Please design the blade for the clockwise rotors (seen from above) of a small drone. Two blades make a rotor, and each swings freely on its own screw, so that it folds by hand and opens by spin.

Datum: the pivot, x outward along the blade, z up from the motor's top face. The rotor's axis is 5.1 mm inboard. The screw has a shoulder 2.5 mm in diameter and 3.2 mm long under a 4.4 mm head, and it must leave the blade free. The rotor disc may be 135 mm across at most. Beyond x 55 the blade passes over the body, which reaches z −0.8.

In hover, two blades lift 0.46 N at 7,000 rpm; the top speed is 10,500 rpm. Blades should be slightly flexible and cheap to replace. Our shop does not mould polycarbonate under 1 mm. We need 240,000 a year.

A large disc saves hover power, so the blade runs to 60.5 mm from its pivot and the rotor measures 131 mm. At 0.46 N the air passes through at about 3.8 m/s. The blade twists from about 18° near the root to 8° at the tip, which keeps the pitch near 60 mm over the outer half.

The chord is widest, 14.5 mm, at mid-span. The section has a rounded nose and thins from 2.5 mm at the hub to 1.4 at x 14 and 0.8 at the tip, with a 0.4 mm trailing edge from x 14 outward. Polycarbonate is out at that thickness. PA6 flows into it and bends before it breaks, though damp softens it.

The hub is 3.0 mm high on a 3.2 mm shoulder, so 0.2 mm stays free. Its bore is 2.7 mm. At 10,500 rpm a blade of 0.78 g, centred 32 mm from the axis, pulls 0.00078 x 1,100² x 0.032 = 30 N. The 5.4 mm hub has 8.1 mm² beside the bore, so it sees 3.7 MPa.

Injection moulding gives the twisted form in one shot.

The part in FreeCAD (millimetres):

```python
"""Blade A."""

import FreeCAD as App
import Part
from FreeCAD import Vector

PLAY = 0.2
HUB_D = 5.4
HUB_H = 3
SHOULDER_D = 2.5
BLADE = [(1.5, 1.8, 1.5, -1.8, 1.5, 2.5, 2), (4.5, 3, 2.1, -2.7, 1.2, 2.1, 1.1), (8.5, 4.8, 3.5, -4.4, 0.8, 1.6, 0.5),
         (14, 5.8, 4.6, -6.3, 0.6, 1.4, 0.4), (21, 6.1, 5, -7.5, 0.6, 1.3, 0.4), (29, 6.1, 4.8, -7.9, 0.9, 1.2, 0.4),
         (37, 5.8, 4.5, -7.4, 1.4, 1.2, 0.4), (45, 5.2, 4.1, -6.4, 1.9, 1.1, 0.4), (53, 4.1, 3.8, -4.8, 2.4, 1, 0.4),
         (61, 2.7, 3.6, -2.7, 2.8, 0.8, 0.4)]
BLADE_L, TIP_R, CAMBER = 60.5, 2, 0.04

CHORD_STEPS = [(0, 0), (0.03, 0.36), (0.12, 0.76), (0.3, 1), (0.55, 0.88), (0.8, 0.46), (1, 0)]


def blade_line(row, side):
    """Points (y, z) of a section's upper side (1), camber line (0) or underside (-1)."""
    _, lead_y, lead_z, trail_y, trail_z, thick, edge = row
    arch = CAMBER * (lead_y - trail_y)
    return [(lead_y + (trail_y - lead_y) * t, lead_z + (trail_z - lead_z) * t + 4 * arch * t * (1 - t) + side * (edge + (thick - edge) * share) / 2)
            for t, share in CHORD_STEPS]


def blade_section(row):
    """The closed wire of a section, at its x."""
    upper, lower = ([Vector(row[0], y, z) for y, z in blade_line(row, side)] for side in (1, -1))
    upper_curve, lower_curve = Part.BSplineCurve(), Part.BSplineCurve()
    upper_curve.interpolate(upper)
    lower_curve.interpolate(lower)
    return Part.Wire([
        upper_curve.toShape(),
        Part.makeLine(upper[-1], lower[-1]),
        lower_curve.toShape(),
        Part.makeLine(lower[0], upper[0]),
    ])


def make_blade_b():
    blade = Part.makeLoft([blade_section(row) for row in BLADE], True, False, False, 8)
    tip = BLADE[-1][1] + 0.3
    plan = [(-1, -12), (BLADE_L - 12, -12), (BLADE_L, -tip + 1), (BLADE_L, tip - 1), (BLADE_L - 12, 12), (-1, 12)]
    outline = Part.makePolygon([Vector(x, y, -1) for x, y in plan + plan[:1]])
    trim = Part.Face(outline).extrude(Vector(0, 0, 9))
    tip_edges = [e for e in trim.Edges if e.BoundBox.ZLength > 1 and e.CenterOfMass.x > BLADE_L - 1]
    trim = trim.makeFillet(TIP_R, tip_edges)
    blade = blade.common(trim)
    blade = blade.fuse(Part.makeCylinder(HUB_D / 2, HUB_H))
    return blade.cut(Part.makeCylinder(SHOULDER_D / 2 + PLAY / 2, HUB_H))


def make_blade_a():
    return make_blade_b().mirror(Vector(0, 0, 0), Vector(0, 1, 0))


result = make_blade_a()
Part.show(result)
```
